A hobby servo swings the launcher's head through a gear pair, and we need the small gear. The servo hangs shaft down. Below its face stands a 25-tooth spline, 5.9 mm across and 4 long, tapped M3. The driven sector belongs to a 40-tooth gear, module 1 with 20° involutes. Its axis is 30 mm from the servo's, and its teeth lie from 0.5 to 8.5 mm below the servo's face. A fixed deck lies 10.3 below that face, and nothing may rub on it.

The servo stalls at 0.9 N m. The head sweeps 22° to each side, back and forth through whole training sessions, without grease. The fitter has to be able to mesh the gears with the servo centred. We build 10,000 launchers a year, with one of these in each.

Thirty millimetres of centre distance and 40 teeth of module 1 leave 20 teeth for this gear. At stall the teeth carry 0.9 N m over 10 mm, or 90 N. On 8 mm of width that is 41 MPa at their rounded roots. Acetal takes that and runs dry, and moulding gives teeth and spline in one shot.

Sharp roots would be only 1.56 mm thick. There 90 N near the tip of one tooth, 2.1 mm up, would give 6 × 90 × 2.1 / (8 × 1.56²), or 58 MPa, and the sharp corners would add to it. That is too close to acetal's yield, about 65 MPa, for a gear that reverses all session. So the roots have a radius of 0.6 mm, almost a half circle from tooth to tooth. The weakest section is then 1.70 thick and 1.76 below the load, which gives 6 × 90 × 1.76 / (8 × 1.70²), or 41 MPa. That is under two thirds of the yield, and a tooth loaded near its tip has the next one to help it. The radius lies just inside the fillet that a standard rack leaves, so the sector's tips clear it.

The spline socket is 3.5 deep from the top. Below it a 2.5 mm web is clamped by an M3 screw from underneath. The screw's head sits in a recess 2 deep, otherwise it would reach the deck.

A ring groove, 3.6 deep from the top, separates the spline's sleeve from the toothed rim and leaves both just under 2 mm thick. A solid gear would sink there as it cools and pull the teeth out of shape. Under the groove the recess for the screw's head cores the lower half, and is 13.4 mm wide for that. A recess of 8.4 would hold the head, but would leave a solid ring 4.4 high and 4.5 wide, over twice as thick as those walls, to do just that to the lower half of the teeth. The wide one leaves a web of 2.4 mm and a rim of about 2. A small dimple in the lower face points at the sector when the servo is centred.

The model, in build123d:

```python
"""Pan pinion. z runs up the servo's axis: the servo's face is at z = 37.5 (SERVO_Z), the deck's top at 27.2. The sector lies toward -y."""

import math
from build123d import *

CLEAR = 3.2
CUT = Mode.SUBTRACT


def sin(angle):
    return math.sin(math.radians(angle))


def cos(angle):
    return math.cos(math.radians(angle))


def tan(angle):
    return math.tan(math.radians(angle))


BACKLASH = 0.16
PAN_MODULE = 1
PAN_PINION_TEETH = 20
PAN_GEAR_Z = 29
PAN_GEAR_W = 8
PINION_SEAT = 31
SERVO_Z = 37.5


def across(axis, at):
    """The sketch plane across an axis. Its coordinates are (y, z) across x, (x, z) across y and (x, y) across z."""
    return {"x": Plane.YZ.offset(at), "y": Plane.XZ.offset(-at), "z": Plane.XY.offset(at)}[axis]


def outline(corners, grow=0.0):
    """A sketch through corners (u, v) or (u, v, radius), grown all round."""
    points = [Vector(c[0], c[1]) for c in corners]
    hand = math.copysign(1, sum(a.cross(b).Z for a, b in zip(points, points[1:] + points[:1])))
    bends, edges = [], []
    for k, corner in enumerate(corners):
        into, out = (points[k] - points[k - 1]).normalized(), (points[(k + 1) % len(points)] - points[k]).normalized()
        tip = points[k] + Vector(into.Y + out.Y, -into.X - out.X) * (hand * grow / (1 + into.dot(out)))
        if len(corner) > 2 and corner[2]:
            r = max(corner[2] + grow * math.copysign(1, into.cross(out).Z * hand), 0.3)
            half = math.acos(into.dot(out)) / 2
            bends.append((tip - into * r * math.tan(half), tip + (out - into).normalized() * r * (1 / math.cos(half) - 1), tip + out * r * math.tan(half)))
        else:
            bends.append((tip,))
    for bend, following in zip(bends, bends[1:] + bends[:1]):
        if len(bend) == 3:
            edges.append(Edge.make_three_point_arc(*bend))
        if (following[0] - bend[-1]).length > 1e-5:
            edges.append(Edge.make_line(bend[-1], following[0]))
    return Face(Wire(edges))


def prism(axis, corners, start, end, grow=0.0, mode=Mode.ADD):
    """Extrudes an outline along an axis from start to end."""
    way = across(axis, end).origin - across(axis, start).origin
    extrude(across(axis, start) * outline(corners, grow), way.length, dir=way.normalized(), mode=mode)


def edges_at(part, axis, at):
    """The edges that lie in the plane across an axis."""
    return part.edges().filter_by(lambda e: all(abs(across(axis, at).to_local_coords(e @ share).Z) < 1e-3 for share in (0, 0.3, 1)))


def blend(part, r, edges):
    """Rounds those of the edges that are sharp inside corners."""
    normals = {edge: [] for edge in edges}
    for face in part.faces():
        for edge in face.edges().filter_by(lambda e: e in normals):
            normals[edge].append(face.normal_at(edge @ 0.5))
    fillet([e for e, n in normals.items() if n[0].get_angle(n[-1]) > 40 and part.part.is_inside(e @ 0.5 + (n[0] - n[-1]) * 0.05)], r)


def pins(axis, spots, d, start, end, draft=0.0, mode=Mode.ADD):
    """Round bosses or pins of diameter d at start; a positive draft narrows them toward end."""
    way = across(axis, end).origin - across(axis, start).origin
    seats = [Plane(across(axis, start).from_local_coords(spot), z_dir=way) for spot in spots]
    tip = d / 2 - way.length * tan(draft)
    add([Solid.make_cone(d / 2, tip, way.length, seat) if draft else Solid.make_cylinder(d / 2, way.length, seat) for seat in seats], mode=mode)


def holes(axis, spots, d, start, end, draft=0.0):
    pins(axis, spots, d, start, end, draft, CUT)


def turned(profile, axis="z", mode=Mode.ADD, arc=360):
    """Revolves a profile of (radius, place along the axis) about y or z."""
    revolve((Plane.XZ if axis == "z" else Plane.XY) * outline(profile), Axis.Z if axis == "z" else Axis.Y, arc, mode=mode)


def polar(r, angle):
    return (r * cos(angle), r * sin(angle))


def gear_sketch(module, teeth, phase=0.0, only=None, hub=0):
    """Involute teeth of 20 degrees, one of them at phase. With only, a sector of so many teeth about phase, on a hub of that radius."""
    pitch = module * teeth / 2
    base, root, tip = pitch * cos(20), pitch - 1.25 * module, pitch + module
    unrolled = lambda r: math.degrees(math.tan(a := math.acos(min(base / r, 1))) - a)
    half = lambda r: 90 / teeth - math.degrees(BACKLASH / 4 / pitch) + unrolled(pitch) - unrolled(r)
    foot, count = max(base, root), only or teeth
    first, edges, last = phase - (count - 1) * 180 / teeth * bool(only), [], None
    for k in range(count):
        middle = first + k * 360 / teeth
        rise, fall = ([polar(r, middle + side * half(r)) for r in (root, foot, pitch, tip)] for side in (-1, 1))
        edges += [Edge.make_line(last, rise[0])] if last else []
        start = rise[0] if last is None else start
        flanks = [Edge.make_three_point_arc(*rise[1:]), Edge.make_line(rise[3], fall[3]), Edge.make_three_point_arc(*fall[:0:-1])]
        edges += [Edge.make_line(*rise[:2]), *flanks, Edge.make_line(fall[1], fall[0])] if foot > root else flanks
        last = fall[0]
    if only:
        back = [polar(hub, phase + angle) for angle in (100, 180, 260)]
        return Face(Wire([*edges, Edge.make_line(last, back[0]), Edge.make_three_point_arc(*back), Edge.make_line(back[2], start)]))
    return Face(Wire([*edges, Edge.make_line(last, start)]))


def spline(grow, start, end, mode=Mode.ADD):
    prism("z", [polar((2.95 if k % 2 else 2.65) + grow, k * 360 / 50) for k in range(50)], start, end, mode=mode)


top = PAN_GEAR_Z + PAN_GEAR_W
with BuildPart() as part:
    extrude(across("z", PAN_GEAR_Z) * gear_sketch(PAN_MODULE, PAN_PINION_TEETH, 270 + 180 / PAN_PINION_TEETH), PAN_GEAR_W, dir=(0, 0, 1))
    blend(part, 0.6, part.edges().filter_by(Axis.Z))  # the roots of the teeth, just inside a standard rack's fillet
    turned([(4.7, top), (6.9, top), (6.8, top - 3.6, 0.9), (4.8, top - 3.6, 0.9)], mode=CUT)
    spline(0.02, SERVO_Z - 4, top, CUT)
    holes("z", [(0, 0)], CLEAR, PAN_GEAR_Z, top)
    holes("z", [(0, 0)], 13.4, PAN_GEAR_Z, PINION_SEAT, 2)  # for the screw's head, and wide enough to core the gear under the groove
    blend(part, 0.9, edges_at(part, "z", PINION_SEAT))
    holes("z", [(0, -7.7)], 1, PAN_GEAR_Z, PAN_GEAR_Z + 0.5)  # timing mark: it points at the sector when the servo is centred

result = part.part
```
